A robot reverses onto its charging dock and has to touch two live springs. Design the spring.

Datum: the seat in the dock, a boss 4.8 mm across with a hole for a 2.2 mm screw. The robot's contact pad passes overhead at a height of 4.6 mm, and the touching point should be 53 mm ahead of the screw. The pad comes from the front, moving toward the screw, and is 13 mm wide in that direction. Between 15 and 29 mm ahead of the screw, the spring passes a slot 11 mm wide whose top is 1.5 mm above the seat. The dock's foot lies 2.5 mm below the seat.

It carries 1 A at 19 V for some hours a day. A lead is soldered on behind or beside the screw. Dust and damp floors are normal. Two per dock: 100,000 a year.

This is a plain leaf: one strip that is terminal, spring and contact. Phosphor bronze conducts, springs and solders; nickel plating keeps the touching point from tarnishing. At this number a progressive die makes it.

The strip is 8 mm wide and 0.6 mm thick. It runs flat through the slot, rises at 33° and turns over a rounded crest 53 mm ahead of the screw. The tip then slopes down at 35°, so the arriving pad rides up on it and doesn't catch an edge. Behind the screw, 8 mm of strip remain for the lead.

Free, the crest stands at 7.6 mm, so the pad presses it down by 3 mm. With a stiffness of about 0.37 N/mm that takes about 1.1 N. A rise of 20° would put the crest at only 4.8 mm, for 0.2 mm and 0.08 N, and an error of 1° in the lower bend, 12 mm before the crest, moves the crest by the same 0.2 mm. Some springs then wouldn't touch the pad at all.

Pressed down by 3 mm, the strip is stressed to about 115 MPa, which it can take. Its lower bend sinks by 1.9 mm, and the dock's foot lies 2.5 mm down, so it stays clear. The tip is 7 mm long, which puts its end 1.5 mm below the arriving pad; with 5 mm it would be only 0.3 mm. Contact on dusty pads still has to be tested.

CAD program (build123d, mm):

```python
"""Dock contact. Origin under its screw; it runs along +y."""

import math
from build123d import *

DRAFT = 0.7


def polar(radius, angle, centre=(0, 0)):
    return centre[0] + radius * math.cos(math.radians(angle)), centre[1] + radius * math.sin(math.radians(angle))


def heading(a, b):
    return math.degrees(math.atan2(b[1] - a[1], b[0] - a[0]))


def swung(point, centre, angle):
    return polar(math.dist(point, centre), heading(centre, point) + angle, centre)


LARGE = 2.9
SMALL = 2.2
CLEAR = {LARGE: 3.2, SMALL: 2.5}
CONTACT_X = 145
CONTACT_SCREW = 198
CONTACT_T = 0.6
ADD = Mode.ADD
CUT = Mode.SUBTRACT
FRONT = Plane.YZ                                                # sketch x, y = y, z; heights along +x


def discs(points, d):
    with BuildSketch(mode=Mode.PRIVATE) as s:
        with Locations(*points):
            Circle(d / 2)
    return s.sketch


def pad(sketch, z0, z1, draft=DRAFT, mode=ADD, on=Plane.XY):
    """Extrudes a sketch that has its full size at height z0 and narrows by the draft toward z1."""
    solids = []
    for face in sketch.faces():
        face = on.offset(z0) * face
        way = on.z_dir * (z1 - z0)
        if face.normal_at().dot(way) < 0:
            face = -face
        solids.append(Solid.extrude_taper(face, way, draft) if draft else Solid.extrude(face, way))
    add(solids, mode=mode)


def slab(sketch, z0, z1, mode=ADD, on=Plane.XY):
    """A straight extrusion, for sheet, thin walls and bought parts."""
    pad(sketch, z0, z1, 0, mode, on)


def window(sketch, z0, z1, on=Plane.XY):
    pad(sketch, z0, z1, 0, CUT, on)


def holes(points, d, z0, z1, on=Plane.XY):
    window(discs(points, d), z0, z1, on)


def folded(start, way, legs, radius, t):
    """The side view of a strip: its underside starts at start, heads along way and runs through legs of (straight, then bend in degrees)."""
    under, over, at = [], [], start
    for straight, bend in legs:
        end = polar(straight, way, at)
        under.append(Edge.make_line(at, end))
        over.append(Edge.make_line(polar(t, way + 90, at), polar(t, way + 90, end)))
        at = end
        if bend:
            centre = polar(radius + t, way + 90, at) if bend > 0 else polar(radius, way - 90, at)
            for edges, point in ((under, at), (over, polar(t, way + 90, at))):
                edges.append(Edge.make_three_point_arc(point, swung(point, centre, bend / 2), swung(point, centre, bend)))
            at, way = swung(at, centre, bend), way + bend
    ends = [Edge.make_line(under[0] @ 0, over[0] @ 0), Edge.make_line(under[-1] @ 1, over[-1] @ 1)]
    return Sketch([Face(Wire(under + over + ends))])


CONTACT_W, CONTACT_BEND_R, CONTACT_BEND, CONTACT_BACK, CONTACT_TIP = 8, 2, 33, 8, 7
CONTACT_RISE, CONTACT_CREST = 11.5, 68
CONTACT_RUN = CONTACT_SCREW - CONTACT_X - CONTACT_RISE * math.cos(math.radians(CONTACT_BEND)) - 2.5  # the bends take 2.5 up to the crest
CONTACT_LEGS = [(CONTACT_BACK + CONTACT_RUN, CONTACT_BEND), (CONTACT_RISE, -CONTACT_CREST), (CONTACT_TIP, 0)]

with BuildPart() as p:
    slab(folded((-CONTACT_BACK, 0), 0, CONTACT_LEGS, CONTACT_BEND_R, CONTACT_T), -CONTACT_W / 2, CONTACT_W / 2, on=FRONT)
    holes([(0, 0)], CLEAR[SMALL], 0, CONTACT_T)

result = p.part
```
